Cake tends to spin with the screw just before it leaves our press. Two fixed teeth, one above and one below the screw, are to stop that. This note covers the tooth; we need 120 a year.

It sits in a notch in a 15 mm thick bar. The notch is 20.3 mm long, measured along the screw, and runs from the screen's bore at radius 101.5 to a floor at radius 115. An M8 bolt from outside reaches 14 mm past that floor. Flanges on both sides of the bar support the tooth's flanks from radius 105.4 outward. The turning core has a radius of 74 mm. From the notch's middle, the last flight ends 16 mm one way and the outlet cone begins 18 mm the other way.

Cake presses at up to 3 bar. A jam can reach 2,500 N m at the screw. The tooth must be replaceable.

Only 16 mm is free toward the flight, so the tooth is 20 mm long and leaves 6 mm there and 8 mm at the cone. It reaches in to radius 80, across most of the cake's depth, and stays 6 mm off the core.

It is 304, cut by laser from 15 mm plate, flush with the bar. The root is tapped M8 for 17 mm, deeper than the bolt reaches. The hole is blind, so the tip stays solid.

Cake at 3 bar on one flank pushes with only 0.3 x 20 x 21.5 = 130 N. If the two teeth took a whole jam, each would see 13.8 kN and about 280 MPa at the flanges' edge, and would bend. That is accepted, since a tooth comes out once one screen half and one bolt are off.

The model, in FreeCAD:

```python
"""Breaker. Keeps the plug of cake from turning with the screw."""

import FreeCAD as App
import Part
from FreeCAD import Vector

WALL = 15
BREAKER_W = 20
BREAKER_TIP = 80
BREAKER_ROOT = 115
BREAKER_TAP = 17

tooth = Part.makeBox(
    BREAKER_W, BREAKER_ROOT - BREAKER_TIP, WALL, Vector(-BREAKER_W / 2, BREAKER_TIP, 0)
)
root_centre = Vector(0, BREAKER_ROOT, WALL / 2)
tooth = tooth.cut(Part.makeCylinder(8 / 2, BREAKER_TAP, root_centre, Vector(0, -1, 0)))  # M8
tooth = tooth.cut(Part.makeCylinder(6.8 / 2, BREAKER_TAP + 3, root_centre, Vector(0, -1, 0)))

result = tooth
Part.show(result)
```
